- Outer wall of a hot gas vessel.
- It joins two end pieces with 45 mm rims, 144 mm apart, and is located on their spigots, 43.1 mm across and 2 long.
- A 40 mm tube lies inside it on the same axis. Gas flows between the two, up to 1 L/min, and should meet no real resistance.
- It slides through a 45.3 mm hole in a support as it grows, and lies in a 46 mm bore of insulation.
- 10 bar inside; no yielding at 20 bar at 400 C.
- One end is hot, the other should stay near 150 C, so little heat should creep along it.
- Permanent gas-tight joints, clean bore.
- 500 a year.

Stock 45 × 1 tube in 316L fits the support's hole with 0.3 mm of play and welds to the end pieces. It is sawn to 144 mm, faced square and electropolished.

The 1 mm wall leaves a 1.5 mm gap round the inner tube. A 2 mm wall would cut the gap to 0.5 mm and carry about twice the heat to the cold end.

Both ends are bored to 43.2 mm over 4.5 mm, which gives 0.1 mm of play on the spigots whatever the drawn bore's tolerance. That leaves the weakest wall, 0.9 mm. At 20 bar its hoop stress is 2 × 43.2 / (2 × 0.9) = 48 MPa, under half of 316L's yield of about 110 MPa at 400 C. The wall also bends beside the end welds, so a pressure test has to prove the joints.

The part in OpenSCAD (millimetres):

```openscad
// Outer tube.

$fn = 96;

outer_d = 45;  // both tubes are cold drawn, to 0.1
outer_wall = 1;
outer_l = 144;
seat_cut = 0.2;  // the tubes' ends are bored so much wider, for the spigots
seat_l = 4.5;

bore = outer_d - 2 * outer_wall;
seat = bore + seat_cut;

// A round piece from its half section: [diameter, height] corners.
module turned(profile) {
    rotate_extrude()
        polygon([for (p = profile) [p[0] / 2, p[1]]]);
}

turned([
    [seat, 0],
    [outer_d, 0],
    [outer_d, outer_l],
    [seat, outer_l],
    [seat, outer_l - seat_l],
    [bore, outer_l - seat_l],
    [bore, seat_l],
    [seat, seat_l]
]);
```
